All mains parts of a ceiling fan unit except its motor must be shut in metal under its 1 mm 304 steel roof, opened only with a tool. From a datum on the roof's underside, a selector (32 x 32, 28 deep) sits at (−30, −53), a mains inlet (27 x 31, 23 deep) at (48, −53), a switch (19 x 13) at (38, −81) and earth studs at (5, −29) and (−65, −29). The enclosure also carries a 100 x 80 circuit board with M3 fixings at 88 x 68, a 30 x 57 mm capacitor with an M8 stud, and a snap-in motor socket, cut-out 13.2 x 18.2, reached from below. A separate cover closes whatever sides are left open. The housing wall is at y −121.5, a handle brace at x 152 and prefilter rivets at x −127.5; more than 70 mm of depth would block the fan's outflow. 2,000 are needed a year.

A C section, open at two ends, lets hands and wires in from below and needs only four bends. It is 304 like the roof, so the two can be spot welded, which also earths the box. The size is 200 x 210 x 60 mm, within the wall, brace and rivets around it.

The web lies flat on the roof. A 154 x 76 mm window in it clears the selector, inlet, switch and both studs. The board goes beside the window, centred at (0, 25), on standoffs pressed into four 4.2 mm holes.

The capacitor's stud passes through one side wall, 25 mm below the roof, so the can lies along the box and clear of the controls. The lower edges turn in by 28 mm. These flanges hold four M4 clinch nuts for the cover, and one has the socket's cut-out, so the motor plugs in from below with the cover closed.

The part in CadQuery (millimetres):

```python
"""Control box. Welded under the top, round the backs of the controls; it carries board, capacitor and the motor's socket"""

import cadquery as cq

T = 1
M8_HOLE = 8.5
CLINCH_M3_HOLE = 4.2
CLINCH_M4_HOLE = 5.4
BOX_L = 200
BOX_W = 210
BOX_H = 60
BOX_FLANGE = 28
WINDOW_AT, WINDOW = (-7, -57), (154, 76)  # for the controls and earth studs; places count from the box's middle
BOARD_AT = (0, 25)
BOARD_HOLES = (88, 68)
CAPACITOR_Y = 85
CAPACITOR_DROP = 25
COVER_HOLES = (170, 120)
SOCKET_X = -COVER_HOLES[0] / 2
SOCKET_CUT = (13.2, 18.2)

x, edge = BOX_L / 2, BOX_L / 2 - BOX_FLANGE
top = cq.Workplane("XY")
board = cq.Workplane("XY", origin=(*BOARD_AT, 0))
bottom = cq.Workplane("XY", origin=(0, 0, -BOX_H))
side = cq.Workplane("YZ", origin=(x, 0, 0))

inside = (
    cq.Workplane("XY", origin=(0, 0, -BOX_H / 2))
    .box(BOX_L - 2 * T, BOX_W, BOX_H - 2 * T)
    .edges("|Y")
    .fillet(T)
)
opening = bottom.rect(2 * edge, BOX_W).extrude(BOX_H / 2)

p = (
    cq.Workplane("XY", origin=(0, 0, -BOX_H / 2))
    .box(BOX_L, BOX_W, BOX_H)
    .edges("|Y")
    .fillet(2 * T)
    .cut(inside)
    .cut(opening)
)
p = p.copyWorkplane(top).pushPoints([WINDOW_AT]).rect(*WINDOW).cutBlind(-T)
p = p.copyWorkplane(board).rarray(*BOARD_HOLES, 2, 2).circle(CLINCH_M3_HOLE / 2).cutBlind(-T)
p = p.copyWorkplane(bottom).rarray(*COVER_HOLES, 2, 2).circle(CLINCH_M4_HOLE / 2).cutBlind(T)
p = p.copyWorkplane(bottom).pushPoints([(SOCKET_X, 0)]).rect(*SOCKET_CUT).cutBlind(T)
p = p.copyWorkplane(side).pushPoints([(CAPACITOR_Y, -CAPACITOR_DROP)]).circle(M8_HOLE / 2).cutBlind(-T)

result = p
```
